- Joins a vertical ball screw's nut to the slide that moves a robot arm up and down.
- Datum: screw axis. The slide's steel plate has its face 69 mm behind it.
- Nut to DIN 69051: body 63 mm, flange 93 across and 14 thick, eight M8 screws on a 78 circle.
- Load: 7 kN rated and 14 kN peak along the screw. The arm's weight always pushes the slide upwards.
- The nut must stand square to the slide's guides, and must find its own place on the screw before it is tightened.
- Side gussets will be welded on. There are at least 58 mm free on each side of the axis.
- Grease drips here; the air is dusty.
- 150 a year.

The arm pushes the slide up, so the nut's flange goes on top of the shelf. The weight then passes from face to face, and the eight screws are loaded only when the drive pushes the slide up.

I cut the shelf from 25 mm S355, 98 mm wide. Without its gussets, the peak load bends it at the slide plate with 14 kN × 69 mm = 966 N m, or about 95 MPa. The gussets are there to limit tilt, which would wear the nut.

The bore is 64 mm for a 63 mm body. That half millimetre all round lets the nut settle on the screw before it is tightened. A 96 mm seat, 2 mm deep, is faced after welding, square to the guides. It leaves 23 mm for the M8 threads.

The two free corners are rounded at 20 mm.

The part in FreeCAD (millimetres):

```python
"""Nut shelf. Its origin lies on the lift screw."""

from math import cos, radians, sin
import FreeCAD as App
import Part
from FreeCAD import Vector


def circle(diameter, count, first=0.0, about=(0, 0)):
    """Points evenly spaced on a bolt circle."""
    turns = [radians(first + 360 * k / count) for k in range(count)]
    return [(about[0] + diameter / 2 * cos(t), about[1] + diameter / 2 * sin(t)) for t in turns]


SEAT = 2
LEAD_IN = 0.8
REAR_X = 310
GUIDE_H = 55
LIFT_T = 25
LIFT_X = REAR_X + 2 * SEAT - GUIDE_H - LIFT_T
SHELF_T = 25
SHELF_W = 98
DRIVE_Y = 208
LIFT_SCREW = (165, -DRIVE_Y)
NUT_D = 63
NUT_BORE = NUT_D + 1  # a nut finds its place on the screw before it is tightened
NUT_SEAT = 96
NUT_BOLTS = [p for first in (15, 45, -15, -45) for p in circle(78, 2, first)]


def bore(shape, points, d, z, depth):
    """Flat-bottomed holes that go down from a level face."""
    return shape.cut([Part.makeCylinder(d / 2, depth, Vector(x, y, z - depth)) for x, y in points])


def lead_in(shape, points, d, z):
    """Chamfers the mouths of bores in a level face."""
    return shape.cut([
        Part.makeCone(d / 2 - LEAD_IN, d / 2 + LEAD_IN, 2 * LEAD_IN, Vector(x, y, z - 2 * LEAD_IN))
        for x, y in points
    ])


back = LIFT_X - LIFT_SCREW[0]
part = Part.makeBox(back + SHELF_W / 2, SHELF_W, SHELF_T, Vector(-SHELF_W / 2, -SHELF_W / 2, 0))
corners = [
    e for e in part.Edges
    if e.BoundBox.ZLength > SHELF_T - 0.01 and e.CenterOfMass.x < -SHELF_W / 2 + 0.01
]
part = part.makeFillet(20, corners)
part = bore(part, [(0, 0)], NUT_BORE, SHELF_T, SHELF_T)
part = bore(part, NUT_BOLTS, 8, SHELF_T, SHELF_T)
part = bore(part, [(0, 0)], NUT_SEAT, SHELF_T, SEAT)
part = lead_in(part, [(0, 0)], NUT_BORE, SHELF_T - SEAT)

result = part.removeSplitter()
Part.show(result)
```
